A toy robot's heel is a hollow drum, 38 mm wide, with a round window of 29.3 mm in each end wall, and this cap closes one window. Take the drum's axis and the outer face of its wall as datum. The wall is 1.6 mm thick, and the drum splits at its middle, 19 mm in, so caps can be laid in from inside before it closes. An identical cap faces it from the other end. Inside, a roller's bearing post of about 6 mm diameter runs parallel to the axis, 17.7 mm from it. The roller itself, 24 mm across and 6 mm wide, turns at the drum's middle and reaches to 5.7 mm from the drum's axis. Children will press on the cap with a thumb and pick at its edge. It may stand out 5 mm. The yearly need is 160,000.

Nothing here needs a screw or a snap. A flange 32 mm across lies behind the wall with 0.1 mm of play, so the cap can't be picked out. To stop it being pushed in, a tubular stem 10 mm across runs to 0.1 mm short of the drum's middle, where it meets the stem of the opposite cap. It clears the roller by 0.7 mm, so it can't be made much thicker.

The post's near side is about 14.7 mm from the axis and would foul the 16 mm flange. An 8 mm wide notch, cut back to 14.2 mm, clears it and also keeps the cap from turning. The visible part is 29 mm across and rises 3.5 mm, with a shallow sunk centre. It is hollow, 1.5 to 2.1 mm thick across the face, to limit sink marks. The stem's root is 1.4 mm thick, though, nearly as much as the 1.5 mm centre that it stands under, so a faint ring can still sink there; a fine texture on the mould's face will hide it. ABS suits a plain two-plate mould, since flange, hollow and stem all release along the axis.

CAD program (CadQuery, mm):

```python
"""Heel cap. z = 0 is the drum's face. The flange lies behind it, and the stems of the two caps meet at the drum's middle."""

import cadquery as cq

WALL = 1.6
PLAY = 0.1
DRUM_W = 19
CAP_R, CAP_H = 14.5, 3.5
CAP_FLANGE, CAP_STEM = 16, 5

under, back, seam = CAP_H - 2.1, -WALL - PLAY, PLAY - DRUM_W

part = (
    cq.Workplane("XZ")
    .polyline([
        (0, under), (CAP_STEM - 1.2, under), (CAP_STEM - 1, seam), (CAP_STEM, seam), (CAP_STEM + 0.2, under), (CAP_R - 2.9, under),
        (CAP_R - 1.6, 0.3), (CAP_R - 1.5, back - 1.3),
        (CAP_FLANGE, back - 1.3), (CAP_FLANGE, back), (CAP_R, back), (CAP_R - 0.1, 1), (CAP_R - 3, CAP_H), (7.5, CAP_H),
        (6.5, CAP_H - 0.6), (0, CAP_H - 0.6),
    ])
    .close()
    .revolve(360, (0, 0, 0), (0, 1, 0))
)

# clears the heel roller's bearing
notch = (
    cq.Workplane("XY", origin=(0, -CAP_FLANGE - 1, back - 2))
    .box(8, CAP_FLANGE + 1 + 0.3 - CAP_R, 2, centered=(True, False, False))
)

result = part.cut(notch)
```
